In a small drone this piece cools two processors of 12 W each and closes the floor of the air duct above them. With x forward from the craft's middle, y from its centreline and z up from the main board's top face (mm), the processors are 23 square and 2.4 high at x = -14 and 26, under soft pads 1.27 thick (6 W/m K); six M2.5 screws pass at (-38, ±29.5) and (52, ±29.5), where the board itself is the seat, and at (-91, ±35.8), on posts that end at z = 3.4. The duct is 48 wide inside, its roof at z = 10.2 rises between x = 16 and 33 to 21.0, a fan draws from it at x = -72, and its mouth at x = 64 lets in air of up to 40 °C and some rain, which must run out again; 10,000 are needed a year.

Twenty-four watts must pass from two small lids into a fast, shallow air stream. A die-cast plate in A380 gives fins, spacers and screw ears in one shot. An extrusion would need its fins milled down at the back and its ears added.

The plate is 1.6 mm thick with its underside at z = 3.4. That leaves 1.0 mm for the pads, a squeeze of a fifth; at 6 W/m K each pad then costs about 4 K. Four short bosses reach down to the board and set this gap.

Nine fins at 5 mm pitch follow the duct's roof with 0.4 mm to spare: 4.8 mm high at the back, 15.6 mm at the mouth. They offer about 160 cm². Their 1.5 degrees of draft makes them 2 mm thick at the root, with 3 mm of air between. They stop at x = -50, so the fan draws from a clear chamber.

A low kerb beds the duct in sealant and is left open at the front, where water leaves. The screw holes are drilled.

The part in build123d (millimetres):

```python
"""Heat sink. Here z counts from the craft's own zero, which puts the main board's top face at z = 92; x and y are the brief's."""

import math
from build123d import *

RIGHT, LEFT = -1, 1
SIDES = (RIGHT, LEFT)
BOARD = 1.6
BOARD_Z = 90.4
SINK_Z = 95.4
DUCT_Z = 103.4
DUCT_MOUTH_Z = 114.2
MAIN_BOARD_SCREWS = [(x, side * 29.5) for x in (-38, 52) for side in SIDES]
SINK_SCREWS = [*MAIN_BOARD_SCREWS, *((-91, side * 35.8) for side in SIDES)]
SINK_X, SINK_Y, SINK_T, FINS, FIN_PITCH = (-95, 64.2), 25.5, 1.6, 9, 5


def tan(angle):
    return math.tan(math.radians(angle))


def both(half):
    """A whole outline, anticlockwise, from its left half."""
    return [(x, -y, *r) for x, y, *r in half] + list(reversed(half))


def oblong(x0, x1, y, centre=0):
    return [(x0, centre - y), (x1, centre - y), (x1, centre + y), (x0, centre + y)]


def ring(plan, z=0, r=3, inset=0, plane=Plane.XY):
    """The outline at height z, drawn in by inset, with round corners."""
    given = [Vector(p[0], p[1]) for p in plan]
    count = len(given)
    ways = [(given[(k + 1) % count] - given[k]).normalized() for k in range(count)]
    inward = [Vector(-w.Y, w.X) for w in ways]
    corners = [given[k] + (inward[k - 1] + inward[k]) * (inset / (1 + ways[k - 1].dot(ways[k]))) + Vector(0, 0, z) for k in range(count)]
    arcs = []
    for k, corner in enumerate(corners):
        turn = math.atan2(ways[k - 1].cross(ways[k]).Z, ways[k - 1].dot(ways[k]))
        radius = max((plan[k][2] if len(plan[k]) > 2 else r) - math.copysign(1, turn) * inset, 0.4)
        room = 0.48 * min((corner - corners[k - 1]).length, (corner - corners[(k + 1) % count]).length)
        reach = min(radius * math.tan(abs(turn) / 2), room)
        crown = corner + (ways[k] - ways[k - 1]).normalized() * reach * math.tan(abs(turn) / 4)
        arcs.append([plane.from_local_coords(p) for p in (corner - ways[k - 1] * reach, crown, corner + ways[k] * reach)])
    return Wire([edge for k in range(count) for edge in (Edge.make_three_point_arc(*arcs[k]), Edge.make_line(arcs[k][2], arcs[(k + 1) % count][0]))])


def slab(plan, z0, z1, r=1, draft=0, inset=0, plane=Plane.XY):
    """The outline raised from z0 to z1, narrowing by its draft."""
    if not draft:
        return Solid.extrude(Face(ring(plan, z0, r, inset, plane)), plane.z_dir * (z1 - z0))
    return Solid.make_loft([ring(plan, z0, r, inset, plane), ring(plan, z1, r, inset + abs(z1 - z0) * tan(draft), plane)], True)


def across(profile, half=100):
    """A side view in X and Z, drawn out to both sides."""
    return Solid.extrude(Face(Wire.make_polygon([(x, -half, z) for x, z in profile])), (0, 2 * half, 0))


def post(at, root, tip, d, draft=0.7):
    """An upright boss, or the core of a hole: d at its tip, growing toward its root."""
    plane = Plane((*at[:2], root), x_dir=(1, 0, 0), z_dir=(0, 0, tip - root))
    if not draft:
        return Solid.make_cylinder(d / 2, abs(tip - root), plane)
    return Solid.make_cone(d / 2 + abs(tip - root) * tan(draft), d / 2, abs(tip - root), plane)


def bore(d, z0, z1, at=(0, 0)):
    return post(at, z0, z1, d, 0)


def rib(x0, x1, y, root, tip, thick=1, draft=0.7):
    """An upright rib along X, as thick as given at its tip."""
    grow = abs(tip - root) * tan(draft)
    return Solid.make_loft([Wire.make_polygon([(*p, z) for p in oblong(x0 - more, x1 + more, thick / 2 + more, y)]) for z, more in ((root, grow), (tip, 0))], True)


def within(skin, shapes):
    return [solid for shape in shapes for solid in (shape & skin).solids()]


def sink_tab(x, y, root, half):
    """The outline of an ear from the side of sink or duct to one screw."""
    ends = sorted(math.copysign(v, y) for v in (root, abs(y) + half))
    return [(x - half, ends[0]), (x + half, ends[0]), (x + half, ends[1]), (x - half, ends[1])]


DUCT_T = 1.2
drilled = True

top, room = SINK_Z + SINK_T, oblong(SINK_X[0] + 0.3, 80, SINK_Y - 0.3)
with BuildPart() as sink:
    add(slab(both([(SINK_X[0], SINK_Y, 3), (SINK_X[1], SINK_Y, 0.6)]), SINK_Z, top, draft=4))
    steps = across([(-60, 90), (70, 90), (70, DUCT_MOUTH_Z - 1.6), (33.4, DUCT_MOUTH_Z - 1.6), (17.2, DUCT_Z - 1.6), (-60, DUCT_Z - 1.6)])
    add(within(steps, [rib(-50, 60, (k - (FINS - 1) / 2) * FIN_PITCH, top - 0.5, 114, 1.1, 1.5) for k in range(FINS)]))
    kerb = slab(room, top - 0.5, top + 2, r=3, draft=3, inset=DUCT_T + 0.2).cut(slab(room, top + 2.1, top - 0.6, r=3, draft=3, inset=DUCT_T + 1.4))
    add(kerb & across([(-100, 90), (SINK_X[1] - 0.5, 90), (SINK_X[1] - 1.2, 100), (-100, 100)]))  # the duct is bedded in sealant against it, and rain runs out at the front
    add([slab(sink_tab(x, y, SINK_Y - 3.4, 3.4), SINK_Z, top, r=3.2, draft=4) for x, y in SINK_SCREWS])
    add([post(at, SINK_Z, BOARD_Z + BOARD, 5.6, 4) for at in MAIN_BOARD_SCREWS])
    if drilled:
        add([bore(2.9, BOARD_Z, top + 1, at) for at in SINK_SCREWS], mode=Mode.SUBTRACT)

result = sink.part
```
